Design the lever that closes one side of a robot's gripper; 60 a year. It turns on an 8 mm pin 28 mm from the tool's axis, in a slot 12.6 mm wide, and swings from 4° inward to 62° outward of that axis.

The jaw hangs on a second 8 mm pin, 57 mm from the first, with a fork of the same width. A nut on the tool's axis drives the lever. Over the full swing it travels 18.5 mm along the axis. Its cross slot is 8.06 mm wide and lies 6.5 to 15 mm from the axis.

A link 9 mm wide runs parallel on the outer side. Its pivot is 13 mm further out and 9 mm further back.

The nut pushes with up to 1.06 kN, and the jaw pulls with up to 2.3 kN. Dirt and washing are to be expected.

The lever is flat, so it is milled from 12 mm 7075 plate, which leaves 0.6 mm of play in the slots. A laser's edge would be too rough and too tapered for the nose, which has only 0.06 mm of play in the nut. Both pin holes are reamed to 8.03 mm.

A nose reaches into the nut's slot and ends in an 8 mm disc, which turns and slides there as the lever swings. For 18.5 mm of travel over 66°, it must be 18.5 / (2 x sin 33°) = 17 mm long. It is set 29° off, so it stands square to the nut's travel in mid-swing and its leverage is the same at both ends. The corners behind the disc are drawn sharp, but a cutter rounds them, so they need one of 3 mm at most. One of 6 mm would leave metal 0.13 mm proud of the disc at the slot's mouth, and the nose would jam at both ends of the swing.

The body is 15 mm wide. When the gripper is shut, that leaves 0.3 mm to the neighbouring link. At the pins it still has 84 mm², so the jaw's pull causes 27 MPa. The root of the nose is worst: 1,060 N x 9.5 mm on a section 6.8 mm deep gives about 110 MPa, well within 7075.

CAD program (FreeCAD, mm):

```python
"""Finger. About its pivot, with the jaw's pin on +y and the nose toward the tool's axis."""

import math
import FreeCAD as App
import Part
from FreeCAD import Vector

pin_play = 0.03  # on a reamed hole that slides over a dowel
finger_t = 12
finger_l = 57
nose_l = 17
finger_shut = -4
finger_open = 62
finger_pin = 8


def polar(r, angle):
    return Vector(r * math.cos(math.radians(angle)), r * math.sin(math.radians(angle)), 0)


def drill(shape, z, spots, d, depth):
    return shape.cut([Part.makeCylinder(d / 2, depth, Vector(x, y, z - depth)) for x, y in spots])


def wraps(wheels):
    """For a belt counter-clockwise round wheels (x, y, r): the angles at which it meets and leaves each."""
    leave = [math.degrees(math.atan2(y1 - y0, x1 - x0) - math.acos((r0 - r1) / math.hypot(x1 - x0, y1 - y0)))
             for (x0, y0, r0), (x1, y1, r1) in zip(wheels, wheels[1:] + wheels[:1])]
    return [(a, a + (b - a) % 360) for a, b in zip(leave[-1:] + leave, leave)]


def belt_line(wheels):
    edges, arcs = [], [[Vector(x, y, 0) + polar(r, t) for t in (a, (a + b) / 2, b)] for (x, y, r), (a, b) in zip(wheels, wraps(wheels))]
    for arc, following in zip(arcs, arcs[1:] + arcs[:1]):
        edges += [Part.Arc(*arc).toShape(), Part.LineSegment(arc[2], following[0]).toShape()]
    return edges


def hull_of(circles):
    """The outline of a string drawn round circles (x, y, r)."""
    return Part.Face(Part.Wire(belt_line(circles)))


nose_d = 8
finger_mid = (finger_shut + finger_open) / 2


def nose_at(angle):
    """From the finger's pivot."""
    return polar(nose_l, 180 + finger_mid - angle)


finger_r = 7.5

nose = nose_at(0)
up = Vector(0, 0, finger_t)
finger = hull_of([(0, 0, finger_r), (0, finger_l, finger_r)]).extrude(up)
finger = finger.multiFuse([
    hull_of([(0, 0, 4.5), (nose.x, nose.y, 2)]).extrude(up),
    Part.makeCylinder(nose_d / 2, finger_t, nose),
]).removeSplitter()
finger = finger.translated(Vector(0, 0, -finger_t / 2))
finger = drill(finger, finger_t / 2, [(0, 0), (0, finger_l)], finger_pin + pin_play, finger_t)

result = finger
Part.show(result)
```
